- Closes the opening in a pool robot's side through which the track is tensioned. The same piece serves left and right.
- Datum: the drive axis; height 0 at the tops of three posts, counted outward.
- Opening: about 204 × 100 mm in a side cover whose face is at height 14.5 and bulges slightly.
- Posts: 10 mm across, at (±67.5, −14) and (0, −37).
- Sleeves with a 10 mm bore sit on the two outer posts, up to height −0.3, and must not slide off.
- Drive hub: 13.7 mm across, turning, up to height 5.5. It runs in a snap-in bush with an 18.1 mm body and a 25 mm flange.
- Two ribs of the side cover, 1.2 mm thick and centred 2.5 to either side of the axis, end at height 2.5; their lower edges are 46.5 above the axis.
- Knocks of about 0.6 J; sun, chlorinated water.
- 60,000 a year.

This is an outside part that gets knocked and sunned, so it is moulded in ASA with a 3.2 mm wall. It continues the side cover's curve, with a gap of 0.4 mm round the edge.

A hook 6.4 mm wide at the top catches 1.1 mm behind the two ribs and holds the cover while three screws go in. The hook's ends lean by 3.5°, so that the mould can shut round it without a slide. The cover's round edge would overhang the hook's outer face by up to 0.24 mm, and trap the steel between lip and wall. So the edge runs straight across the hook, cut back by 0.27 mm in the middle, where the gap grows to 0.7 mm.

The screw heads sink into 7.4 mm wells. The wells' bosses are 11.4 mm across and stand on the posts, so they overlap the sleeves' bores by 0.7 mm all round. That keeps the sleeves on with 0.3 mm of play, without further parts.

Round the drive axis the face narrows in a fluted funnel to a floor at height 3.5. A collar 6 mm deep takes the bush there, so the hub can turn without rubbing on the cover.

The model, in FreeCAD:

```python
"""Service cover. z points outward; the drive axis is at (0, DRIVE_Z), and the brief's height 0 is at z = POST_TOP."""

import math
import FreeCAD as App
import Part
from FreeCAD import Vector

WALL = 2.5
DRAFT = 0.7
SHUT_OFF = 3.5  # lean of the edges along which the halves of a mould shut on each other
COVE = 1.2  # radius of inside corners, about half a wall
SMALL, MEDIUM, LARGE = 2.2, 2.9, 3.5
CLEAR = {SMALL: 2.7, MEDIUM: 3.4, LARGE: 4.1}
WELL = 7.4  # takes the head of a large screw
DRIVE_Z = 112
IDLER_X = 67.5
IDLER_Z = 98
FRAME_OUT = 148
POST_TOP = 175.5
ROOF_Z = 173
ROOF_SLOPE = 0.48
ROOF_R = 72
ARCH_Z = 63
ARCH_SLOPE = 0.17
COVER_OUT, COVER_CROWN_R, COVER_WALL = 190, 10000, 3.2
COVER_ROWS = [(FRAME_OUT, 0, 0, 21), (179, 0.8, 0.6, 20.3), (183, 1, 9, 16), (190.5, 4.5, 26, 6)]  # level, inset above and below, radius of the tips
SERVICE = [(0, 164, 50), (-102, 115, 10), (-102, 74, 14), (-86, 57, 10), (0, 71, 200), (86, 57, 10), (102, 74, 14), (102, 115, 10)]
SERVICE_SCREWS = [(-IDLER_X, IDLER_Z), (IDLER_X, IDLER_Z), (0, 75)]
SERVICE_GAP = 0.4
HOOK_Z, HOOK_LEVEL, HOOK_W = 158.5, 178, 6.4  # where the service cover snaps in
FUNNEL_D = 47
FUNNEL_FLOOR = 179


def outline(corners, level=0.0):
    """A closed wire through corners (x, y, radius), at that height."""
    points, runs = [Vector(x, y, level) for x, y, _ in corners], []
    for k, (point, (_, _, radius)) in enumerate(zip(points, corners)):
        if not radius:
            runs.append((point, point, point))
            continue
        back, on = (points[k - 1] - point).normalize(), (points[(k + 1) % len(points)] - point).normalize()
        half = math.acos(back.dot(on)) / 2
        reach = radius / math.tan(half)
        runs.append((point + back * reach, point + (back + on).normalize() * (radius / math.sin(half) - radius), point + on * reach))
    edges = []
    for run, after in zip(runs, runs[1:] + runs[:1]):
        if run[0] is not run[2]:
            edges.append(Part.Arc(*run).toShape())
        edges.append(Part.LineSegment(run[2], after[0]).toShape())
    return Part.Wire(edges)


def inset(corners, by):
    """The same outline, smaller all round (larger, if by is negative)."""
    points = [complex(x, y) for x, y, _ in corners]
    hand = math.copysign(1, sum((a.conjugate() * b).imag for a, b in zip(points, points[1:] + points[:1])))
    moved = []
    for k, (point, (_, _, radius)) in enumerate(zip(points, corners)):
        a, b = ((v / abs(v)) for v in (point - points[k - 1], points[(k + 1) % len(points)] - point))
        turn = a.conjugate() * b
        point += 1j * hand * (a + b) * by / (1 + turn.real)
        moved.append((point.real, point.imag, radius and max(radius - by * math.copysign(1, hand * turn.imag), 0.2)))
    return moved


def oblong(x0, x1, y0, y1):
    return [(x0, y0, 0), (x1, y0, 0), (x1, y1, 0), (x0, y1, 0)]


def tan(degrees):
    return math.tan(math.radians(degrees))


def cove(part, centres, reach, level, radius=COVE):
    """Rounds the inside corners in which the features at these centres meet the part, above that level."""
    edges = [e for e in part.Edges
             if any(all(math.hypot(v.X - x, v.Y - y) < reach and v.Z > level for v in e.Vertexes) for x, y in centres)]
    return part.makeFillet(radius, edges)


def Pad(corners, root, tip, draft=DRAFT):
    """A rib, wall or pocket between two levels. It has its outline at the tip, and widens toward the root by its draft."""
    if draft:
        return lofted([(inset(corners, -abs(tip - root) * tan(draft)), root), (corners, tip)])
    return Part.Face(outline(corners, root)).extrude(Vector(0, 0, tip - root))


def Boss(d, root, tip, x, y):
    """A round boss or cored hole from its root down to its tip, d across at the tip."""
    height = root - tip
    return Part.makeCone(d / 2, d / 2 + height * tan(DRAFT), height, Vector(x, y, tip))


def Turned(section):
    """A section of points (radius, height) or (radius, height, corner radius), revolved about the drive axis."""
    face = Part.Face(outline([(*p, 0)[:3] for p in section])).rotated(Vector(0, 0, 0), Vector(1, 0, 0), 90)
    return face.revolve(Vector(0, 0, 0), Vector(0, 0, 1), 360).translated(Vector(0, DRIVE_Z, 0))


def lofted(sections):
    return Part.makeLoft([outline(corners, level) for corners, level in sections], True, True)


def cover_form(wall=0.0):
    """Side cover and service cover as one solid, or the room so far inside them."""
    sections = []
    for level, above, below, radius in COVER_ROWS:
        roof, arch = ROOF_Z - (above + wall) * math.hypot(1, ROOF_SLOPE), ARCH_Z + below + wall
        reach = (roof - arch) / (ROOF_SLOPE - ARCH_SLOPE)
        tip, radius = roof - ROOF_SLOPE * reach, max(radius - wall, 0.4)
        sections.append(([(0, roof, ROOF_R - above - wall), (-reach, tip, radius), (0, arch, 200), (reach, tip, radius)], level - 0.8 * wall))
    edge = COVER_OUT - wall - 240 ** 2 / (2 * COVER_CROWN_R)
    left, right = Vector(-240, 0, edge), Vector(240, 0, edge)
    arc = Part.Arc(left, Vector(0, 0, COVER_OUT - wall), right).toShape()
    sides = Part.makePolygon([right, Vector(240, 0, 130), Vector(-240, 0, 130), left])
    crown = Part.Face(Part.Wire([arc] + sides.Edges)).extrude(Vector(0, 200, 0))
    form = lofted(sections).common(crown)
    if wall:
        top = max(form.Faces, key=lambda f: f.CenterOfMass.z)
        form = form.makeFillet(wall / 2, top.Edges)
    return form


def make_service_cover():
    r = FUNNEL_D / 2

    room = cover_form(COVER_WALL)
    room = room.cut([Boss(WELL + 4, COVER_OUT, POST_TOP, x, y) for x, y in SERVICE_SCREWS])
    room = cove(room, SERVICE_SCREWS, WELL / 2 + 3, POST_TOP + 1)
    room = room.cut(Turned([(0, COVER_OUT), (r + 3.2, COVER_OUT), (14.3, FUNNEL_FLOOR - WALL), (11.2, FUNNEL_FLOOR - WALL, COVE), (11.1, FUNNEL_FLOOR - 6), (0, FUNNEL_FLOOR - 6)]))
    room = cove(room, [(0, DRIVE_Z)], r + 3.2, FUNNEL_FLOOR, COVER_WALL / 2)

    profile = [Vector(-HOOK_W, HOOK_Z + up, level) for up, level in ((-2, COVER_OUT - 1), (-1.7, HOOK_LEVEL - 3), (-0.6, HOOK_LEVEL - 3), (1.15, HOOK_LEVEL - 0.6), (1.15, HOOK_LEVEL - 0.1), (-0.5, HOOK_LEVEL - 0.1), (-0.65, COVER_OUT - 1))]
    hook = Part.Face(Part.makePolygon(profile + profile[:1])).extrude(Vector(2 * HOOK_W, 0, 0))
    hook = hook.common(Pad(oblong(-HOOK_W / 2, HOOK_W / 2, HOOK_Z - 5, HOOK_Z + 5), COVER_OUT, HOOK_LEVEL - 3, SHUT_OFF))

    profile = [Vector(x, -0.5, z) for x, z in ((13, FUNNEL_FLOOR - 0.2), (r - 0.6, COVER_OUT - 1), (r - 1.5, COVER_OUT - 1), (12.8, FUNNEL_FLOOR + 0.9))]
    flute = Part.Face(Part.makePolygon(profile + profile[:1])).extrude(Vector(0, 1, 0))
    flutes = [flute.rotated(Vector(0, 0, 0), Vector(0, 0, 1), k * 360 / 24).translated(Vector(0, DRIVE_Z, 0)) for k in range(24)]

    cover = cover_form().common(Pad(inset(SERVICE, SERVICE_GAP), 170, 195, 0))
    cover = cover.cut(room)
    # across the hook the edge runs straight, clear of the steel that reaches the lip from outside
    cover = cover.cut(Pad(oblong(-HOOK_W, HOOK_W, HOOK_Z - 0.64, HOOK_Z + 5), 170, 195, 0))
    cover = cover.fuse(hook)
    cover = cover.cut(Turned([(0, COVER_OUT + 1), (r + 0.8, COVER_OUT + 1), (12.8, FUNNEL_FLOOR, COVE), (0, FUNNEL_FLOOR)]))
    cover = cover.fuse(flutes).removeSplitter()
    cover = cover.cut(Turned([(0, FUNNEL_FLOOR), (9.4, FUNNEL_FLOOR), (9, FUNNEL_FLOOR - 1), (9.06, FUNNEL_FLOOR - 6), (0, FUNNEL_FLOOR - 6)]))
    for x, y in SERVICE_SCREWS:
        cover = cover.cut(Boss(WELL, 195, POST_TOP + WALL, x, y))
        cover = cover.cut(Part.makeCylinder((CLEAR[LARGE] + 0.3) / 2, WALL, Vector(x, y, POST_TOP)))
    return cover


result = make_service_cover()
Part.show(result)
```
